- Keeps a drone's rotor vibration from its camera. Eight of them carry the payload, each pressed from above by the cap of a hanging pin.
- Seat: 2.5 mm plate with a 9 mm hole; the damper must stay in it without glue.
- Pin: 5 mm stem through the middle, then a 9 mm shoulder 1.2 mm high under a flat 13 mm cap. The cap's underside is 10 mm above the seat when unloaded.
- A moving yoke lies 7 mm below the seat's upper face.
- The next damper's axis is 22 mm away.
- Load: 16 N standing, 24 N in a hard landing.
- Outdoors, 0 to 40 °C; replaced by hand.
- 16,000 a year.

A solid block of the same size would be stiffer, so the damper is a hollow ball whose wall can bulge. It is 17.5 mm across with a 3 mm wall at its middle, and leaves over 4 mm to the next one.

The upper mouth is 9 mm wide and takes the pin's shoulder, which centres the pin. Below, the bore is 6.4 mm, so the 5 mm stem hangs free with 0.7 mm all round; a larger swing brings it onto the rubber.

A 9 mm neck and a 13 mm lip button into the plate. The lip tapers underneath so that it can be pushed through, and ends 1.5 mm above the yoke.

Natural rubber stretches enough to strip the 11.5 mm hollow off its core through the 9 mm mouth. It ages in sun and ozone, so dampers are wear parts. Stiffness is to be tested.

CAD program (CadQuery, mm):

```python
"""Damper. Its ball stands on z = 0; neck and lip button into the seat."""

import cadquery as cq

SEAT_T = 2.5
DAMPER_HOLE = 9
DAMPER_D = 17.5
DAMPER_H = 10
DAMPER_LIP = (13, 3)
DAMPER_HOLLOW = 11.5
DAMPER_MOUTH = 9
DAMPER_RIM = 1.2
DAMPER_BORE = 6.4


def damper_hollow():
    mouth, top, under = DAMPER_MOUTH / 2, DAMPER_H - DAMPER_RIM, -SEAT_T - DAMPER_LIP[1]
    return (
        cq.Workplane("XZ")
        .polyline([(mouth, top), (mouth, DAMPER_H), (0, DAMPER_H), (0, under), (DAMPER_BORE / 2, under),
                   (DAMPER_BORE / 2, DAMPER_RIM), (mouth, DAMPER_RIM + 0.6)])
        .threePointArc((DAMPER_HOLLOW / 2, DAMPER_H / 2), (mouth, top))
        .close()
        .revolve(360, (0, 0), (0, 1))
    )


lip, under = DAMPER_LIP[0] / 2, -SEAT_T - DAMPER_LIP[1]
result = (
    cq.Workplane("XZ")
    .polyline([(lip - 0.5, DAMPER_H), (0, DAMPER_H), (0, under), (lip - 2, under), (lip, -SEAT_T - 1),
               (lip, -SEAT_T), (DAMPER_HOLE / 2, -SEAT_T), (DAMPER_HOLE / 2, 0), (lip - 0.5, 0)])
    .threePointArc((DAMPER_D / 2, DAMPER_H / 2), (lip - 0.5, DAMPER_H))
    .close()
    .revolve(360, (0, 0), (0, 1))
    .cut(damper_hollow())
)
```
